A radio antenna stands on the steel roof of an indoor robot and needs a cover that lets Wi-Fi and mobile data through. 200 a year.

Datum: the antenna's axis, on the roof.

- Antenna: a dome 46 mm across and 40 high. Keep at least 4 mm of air round it.
- Roof: 1 mm steel, with three holes of 4.5 mm on a circle of 66 mm, 120 degrees apart. M4 x 10 screws come from inside the cabinet.
- No fastener may show from above.
- People will take hold of it. The robot starts to tip at about 80 N sideways at this height, so that is the most it sees, at its top.
- It stands in view on a white robot, and is wiped with office cleaners.

Metal would shield the antenna, so the cover is plastic. White acetal needs no paint, stands cleaners, turns well and holds a cut thread. At 200 a year, turning from bar needs no mould.

The bore is 56 mm wide and 50 deep. That leaves 5 mm of air round the dome and 10 above it. The top is 4 mm thick.

The wall follows from the screws. On their circle of 66 mm an M4 thread needs metal on both sides, so the outside is 76: a wall of 10 mm, with 3 mm left on each side of the thread. The threads are 10 mm deep, and the screws reach 9 mm into them.

Held at the top, 80 N × 54 mm = 4.3 N m try to tilt the post. The single screw opposite the pressed edge, 71 mm away, then takes about 61 N, which is little for 9 mm of thread in acetal. The outer edges have a chamfer of 0.5.

The model, in CadQuery:

```python
"""Roof post."""

import math
import cadquery as cq

POST_D = 76
POST_H = 54
POST_BORE, POST_ROOF, POST_PCD, POST_THREAD = 56, 4, 66, 10
LEAD_IN = 0.5
PITCH = {3: 0.5, 4: 0.7, 5: 0.8, 6: 1, 10: 1.5, 12: 1.75}
POST_HOLES = [(POST_PCD / 2 * math.cos(a), POST_PCD / 2 * math.sin(a)) for a in map(math.radians, (90, 210, 330))]

post = (
    cq.Workplane("XY")
    .circle(POST_D / 2)
    .extrude(POST_H)
    .edges("%CIRCLE")
    .chamfer(LEAD_IN)
    .pushPoints([(0, 0)])
    .circle(POST_BORE / 2)
    .cutBlind(POST_H - POST_ROOF)
    .pushPoints(POST_HOLES)
    .circle(4 / 2)
    .cutBlind(POST_THREAD)
    .pushPoints(POST_HOLES)
    .circle((4 - PITCH[4]) / 2)
    .cutBlind(POST_THREAD + 3 * PITCH[4])
)

result = post
```
